At the tail of a milling spindle a coupling hub is shrunk onto the shaft. We need a plug that backs the hub, closes the hollow shaft and lets air in.

Distances run rearward from the shaft's end face.
- Shaft: M39 × 1.5 thread, 17 mm deep, with a 36 mm bore beyond it.
- Hub: 50 mm bore, ending at 1 mm in a flat floor, with a 0.3 mm chamfer on the edge between them. Behind the floor is a recess of 58 mm diameter, 44 mm deep, through which the plug is fitted and tightened.
- Air: 6 bar from the motor's hollow shaft, through a pipe end with a G1/8 thread on the spindle's axis.

At each tool release a collar presses on the hub from the front. Should the shrink fits slip, the plug alone must hold 17.3 kN, and a million releases are planned. The tail turns at 12,000 rpm, so it must stay in balance. Quantity: 400 a year, one per spindle.

The plug works as a large hollow screw: its head holds the hub and its core brings in the air. It is turned from C45 and drilled.

The head is 57 mm across, 0.5 mm a side inside the recess. It bears on the hub's floor, which stands 1 mm behind the shaft's end, so tightening clamps the hub and not the shaft. With all 17.3 kN on it, the contact face carries 17,300 N / 452 mm² = 38 MPa. The 7 mm thick head bends at its root, 36.6 mm across, at about 150 MPa: 17,300 N × 8.4 mm / (115 mm × 7² mm² / 6).

The M39 × 1.5 shank is 16 mm long. A relief 3.15 mm wide under the head lets the thread run out, so the head seats flat. The thread is set in thread lock, which keeps the plug from working loose and seals the shaft against the 6 bar.

A G1/8 thread 10 mm deep and a 6 mm hole carry the air along the axis. Two 5 mm holes, 6 mm deep on a 30 mm circle, take a pin spanner down the recess. They lie opposite each other and keep the balance.

The model, in OpenSCAD:

```openscad
// Tail plug. z runs rearward from the shank's front end, which lies 15 mm inside the shaft's end face.

$fn = 96;
eps = 0.01;

EDGE = 0.5;
G18 = [9.73, 0.907];
PLUG_THREAD = [39, 1.5];
DUCT_D = 6;
PLUG_L = 23;
PLUG_HEAD_D = 57;
PLUG_HEAD_L = 7;
PLUG_PIN_D = 5;
PLUG_PIN_CIRCLE = 30;
PLUG_PIN_DEEP = 6;
PLUG_SHANK_L = PLUG_L - PLUG_HEAD_L;
PLUG_SHANK_CHAMFER = 1;
PLUG_RELIEF = [36.6, 3.15];  // floor diameter, width
PLUG_PORT_L = 10;

function core(thread) = round((thread[0] - thread[1]) * 10) / 10;

// Half the section of the turned piece, with the thread relief under the head.
module section() {
    shank_r = PLUG_THREAD[0] / 2;
    relief_r = PLUG_RELIEF[0] / 2;
    head_r = PLUG_HEAD_D / 2;
    polygon([
        [0, 0],
        [shank_r - PLUG_SHANK_CHAMFER, 0],
        [shank_r, PLUG_SHANK_CHAMFER],
        [shank_r, PLUG_SHANK_L - PLUG_RELIEF[1]],
        [relief_r, PLUG_SHANK_L - PLUG_RELIEF[1]],
        [relief_r, PLUG_SHANK_L],
        [head_r - EDGE, PLUG_SHANK_L],
        [head_r, PLUG_SHANK_L + EDGE],
        [head_r, PLUG_L - EDGE],
        [head_r - EDGE, PLUG_L],
        [0, PLUG_L]
    ]);
}

// A hole down from z = 0.
module hole(d, depth) {
    translate([0, 0, -depth])
        cylinder(d = d, h = depth + eps);
}

module tapped_hole(thread, depth, run_out = 3) {
    d = thread[0];
    pitch = thread[1];
    hole(d, depth);
    translate([0, 0, -EDGE - eps])
        cylinder(r1 = d / 2 - eps, r2 = d / 2 + EDGE + eps, h = EDGE + 2 * eps);
    hole(core(thread), depth + run_out * pitch);
}

difference() {
    rotate_extrude() section();

    translate([0, 0, PLUG_L]) {
        // G1/8 port for the air from the motor's hollow shaft
        tapped_hole(G18, PLUG_PORT_L);
        hole(DUCT_D, PLUG_L + eps);

        for (angle = [0, 180])
            rotate([0, 0, angle])
                translate([PLUG_PIN_CIRCLE / 2, 0, 0])
                    hole(PLUG_PIN_D, PLUG_PIN_DEEP);
    }
}
```
